- An open shade over an instrument's window on a spacecraft's deck: it lets the view out and keeps slanting sunlight off.
- Critical place: on an aluminium plate with an 80 mm round hole, centred under the shade. That plate is the datum.
- Free view for the full 80 mm beam: ±10° one way, ±3° the other.
- Sun more than 55° off the axis must not shine straight onto the hole.
- Two more stand in openings cut to suit in a 20 mm honeycomb deck. One of these sinks in only 6 mm, and insulation beside it reaches 80 mm above the deck.
- Launch at 20 g, then strong sun.
- Three a year in all.

The two view angles differ, so a rectangular tube wastes less room than a round one. I take 130 x 100 mm outside with a 2 mm wall, 110 mm high. From the edge of the 80 mm hole that leaves 23 mm and 8 mm to the walls, or ±11.8° and ±4.2°.

The worst sunlight comes in over a corner. It reaches the hole's far edge up to atan(119 / 110) = 47° off the axis, inside the 55° allowed. At 80 mm high it would be 56°, so the height is needed. Where the tube sinks 6 mm into the deck, it still stands 24 mm above the insulation.

6061 tube of 130 x 100 x 2 mm isn't stocked, and three a year don't pay for a die. So it is welded at the corners from four strips of 2 mm 6061 sheet, 110 mm long: two 130 mm wide, and two of 96 mm between them. The seams are dressed flush. It can be welded to the plate or bonded into the deck. At about 270 g, 20 g puts only 53 N on its foot.

The model, in FreeCAD:

```python
"""Box baffle."""

import FreeCAD as App
import Part
from FreeCAD import Vector

BAFFLE_WALL = 2


def box_tube(w, h, wall, length):
    """Along z from 0."""
    outer = Part.makeBox(w, h, length, Vector(-w / 2, -h / 2, 0))
    inner = Part.makeBox(w - 2 * wall, h - 2 * wall, length, Vector(-w / 2 + wall, -h / 2 + wall, 0))
    return outer.cut(inner)


long, wide, high = 130, 100, 110

result = box_tube(long, wide, BAFFLE_WALL, high)
Part.show(result)
```
